Inside a control cabinet, one removable panel carries about 90 kg of devices and goes in through an opening 845 wide and, between two latch keepers, 1,904 high. Measured from its middle, it is screwed from the front to eight spacers tapped M8, 370 to each side, at heights of ±305 and ±915. Two robot controllers of 38 kg, 320 deep, are centred 60 to the left at -200 and -720, each on M6 screws 500 x 300 apart; M5 screws hold rails at 250, 490 and 750 and ducts at 150, 370, 620 and 870, all 335 to each side, and two inverters 290 to the right at -250 and -670, 73 above and below. Devices are changed from the front only and need a bare, earthed surface; 15 a year.

With no access from behind, every thread has to stay in the panel. I use 3 mm sheet with holes for self-clinching nuts: 18 holes of 6.4 for M5 and eight of 8.7 for M6.

Galvanised steel needs no paint, so the rails touch bare metal. The spacers stand on the cabinet's painted wall and don't count as an earth. The earth terminals on the lowest rail, at 250, earth that rail, its screws earth the sheet, and the sheet earths the other rails.

The sheet is 780 x 1,900, which passes the opening with 65 and 4 to spare. Eight 9 mm holes in four rows hold it, about 16 kg to each with the sheet's own 35 kg. The rows are 610 apart, so the sheet is also supported beside the heavy controllers and not only at its corners.

A controller's weight acts about 160 in front of the sheet: 38 x 9.81 x 0.16 = 60 N m. Over screws 300 apart that pulls each upper nut with 100 N.

All holes are cut by laser in the same pass as the outline, so the rails line up without marking out.

The part in OpenSCAD (millimetres):

```openscad
// Backplate, seen from the front: X runs to the right from its middle, and Y up from the floor under the cabinet, so that its middle is at Y = 1150. Its back is at Z = 0.

$fn = 96;

// self-clinching nuts: hole
CLINCH_NUT_M5 = 6.4;
CLINCH_NUT_M6 = 8.7;
BACKPLATE = [780, 1900, 3];
BACKPLATE_MID = 1150;
BACKPLATE_SCREWS = [740, 1830];
BACKPLATE_ROWS = 4;
DIN_RAILS_Z = [1900, 1640, 1400];
DUCTS_Z = [2020, 1770, 1520, 1300];
RAIL_L = 700;
CONTROLLERS_Z = [430, 950];
CONTROLLER = [470, 360, 320];
CONTROLLER_X = -60;
INVERTER_X = 290;
INVERTERS_Z = [480, 900];
INVERTER = [80, 170, 150];  // 150 or more stays free above each drive, for plugs and air
CLEAR_M8 = 9;
eps = 0.1;

function grid(width, height, centre = [0, 0]) =
    [for (i = [-1, 1], j = [-1, 1]) centre + [i * width / 2, j * height / 2]];

// Two points, one above the other.
function pair(at, span) = [for (side = [-1, 1]) at + [0, side * span / 2]];

function beside(at, span) = [for (side = [-1, 1]) at + [side * span / 2, 0]];

function backplate_screws() = [
    for (row = [0 : BACKPLATE_ROWS - 1])
        each beside([0, BACKPLATE_MID + BACKPLATE_SCREWS[1] * (row / (BACKPLATE_ROWS - 1) - 0.5)], BACKPLATE_SCREWS[0])
];

// The M5 nuts for rails, ducts and inverters
function small_holes() = [
    for (z = concat(DIN_RAILS_Z, DUCTS_Z)) each beside([0, z], RAIL_L - 30),
    for (z = INVERTERS_Z) each pair([INVERTER_X, z], INVERTER[1] - 24)
];

// The M6 nuts for the robot controllers
function controller_holes() = [
    for (z = CONTROLLERS_Z) each grid(CONTROLLER[0] + 30, CONTROLLER[1] - 60, [CONTROLLER_X, z])
];

module holes(diameter, depth, points) {
    for (point = points)
        translate([point[0], point[1], -eps])
            cylinder(d = diameter, h = depth + 2 * eps);
}

module plate(size, radius, centre = [0, 0]) {
    translate(centre)
        linear_extrude(size[2])
            offset(r = radius)
                offset(delta = -radius)
                    square([size[0], size[1]], center = true);
}

difference() {
    plate(BACKPLATE, 5, [0, BACKPLATE_MID]);
    holes(CLEAR_M8, BACKPLATE[2], backplate_screws());
    holes(CLINCH_NUT_M5, BACKPLATE[2], small_holes());
    holes(CLINCH_NUT_M6, BACKPLATE[2], controller_holes());
}
```
